Inside the end cap of an electric actuator, loose motor leads lie near a spinning shaft. This part keeps them apart and carries the connectors. Datum: the cap's flat inner roof, measured downward.

- The rotor's hub is 36 mm across, begins 26 mm down and turns at 3,000 rpm. Its M4 set screw goes in from the side, 37.5 mm down, after this part is fitted.
- The cap's room is 86 mm across. Nothing may reach deeper than 38 mm.
- Four M6 cap screws, with heads 10 mm across, go up through the roof on a radius of 27 mm, at 45 degrees to the x axis.
- The motor's socket hangs at x = 33 with two M3 screws, 30 mm apart along y. Mating pushes it upward. The motor's leads are 3 mm thick.
- A small signal plug, 8 by 12 mm, is stuck on at x = -33. Its 1.2 mm leads come down through the roof close to the room's wall, at y = 41.5.
- 120 a year.

A tube round the hub and a flange for the connectors can be one turned piece. I make it from 6061; a moulded one would need a tool for only 120 a year.

The tube has a 39 mm bore, which leaves 1.5 mm round the hub, and is 42 mm outside, so it just clears the M6 heads by 1 mm. It reaches 37.5 mm down and overlaps the hub by 11.5 mm, so a slack lead cannot slip in over the hub's top. A tube that ends at 33 mm, 2.5 mm above the hub's set screw, leaves 5 mm open to the 38 mm limit, and there a slack 3 mm lead can reach the turning hub. So mine runs on to the middle of the screw and leaves 0.5 mm. A notch 5 mm wide in its end, on the motor socket's side, lets the M4 screw and its key in once the hub is turned to face it. A 3 mm lead bent double is 6 mm wide and does not fit through the notch; the signal plug's 1.2 mm leads, 2.4 mm wide when doubled, do. The hub runs on below the limit, where this part may not follow, and the tube alone does not guard it there: before the motor is closed, the slack must be taken up and the leads tied, the signal plug's too, so that none can reach in under the tube or through the notch.

The flange is 80 mm across and 4 mm thick. That leaves 3 mm to the room's wall, where the signal plug's leads pass. It lies against the roof, and the four M6 screws pass through it, so it needs no fixing of its own. Mating presses the socket against it and so against the roof. Its 4 mm give the two M3 threads eight turns, and the flat underside opposite takes the signal plug.

The part in CadQuery (millimetres):

```python
"""Lead guard. z points up, and the cap's inner roof lies at z = 172."""

import cadquery as cq

LEAD = 0.5  # lead-in chamfer of spigots and bores
CLEAR = {3: 3.4, 4: 4.5, 5: 5.5, 6: 6.6, 8: 9, 12: 13.5}
MOTOR_PLUG_X = 33
MOTOR_PLUG_BOLT = 15
CAP_ROOF_Z = 172
CAP_BOLT_R = 27
GUARD_D, GUARD_BORE, GUARD_Z, GUARD_RIM_D, GUARD_RIM = 42, 39, 134.5, 80, 4  # keeps the leads off the rotor's hub and carries the sockets
HUB_SET_Z, GUARD_NOTCH = 134.5, 5  # the hub's M4 set screw goes in through a notch in the tube's end
SIDES = (1, -1)

MOTOR_PLUG_BOLTS = [(MOTOR_PLUG_X, s * MOTOR_PLUG_BOLT) for s in SIDES]
GUARD_SEAT = CAP_ROOF_Z - GUARD_RIM

notch = (
    cq.Workplane("YZ", origin=(GUARD_BORE / 2 - 0.5, 0, HUB_SET_Z))
    .circle(GUARD_NOTCH / 2)
    .extrude(GUARD_D - GUARD_BORE)
)

result = (
    cq.Workplane("XY", origin=(0, 0, GUARD_Z))
    .circle(GUARD_D / 2)
    .extrude(GUARD_SEAT - GUARD_Z)
    .faces("<Z")
    .edges()
    .chamfer(LEAD)
    .faces(">Z")
    .workplane()
    .circle(GUARD_RIM_D / 2)
    .extrude(GUARD_RIM)
    .faces(">Z")
    .workplane()
    .hole(GUARD_BORE)
    .faces(">Z")
    .edges(cq.selectors.RadiusNthSelector(0))
    .chamfer(LEAD)
    .faces(">Z")
    .workplane(origin=(0, 0, CAP_ROOF_Z))
    .polarArray(CAP_BOLT_R, 45, 360, 4)
    .hole(CLEAR[6])
    .faces(">Z")
    .workplane(origin=(0, 0, CAP_ROOF_Z))
    .pushPoints(MOTOR_PLUG_BOLTS)
    .hole(3)
    .cut(notch)
)
```
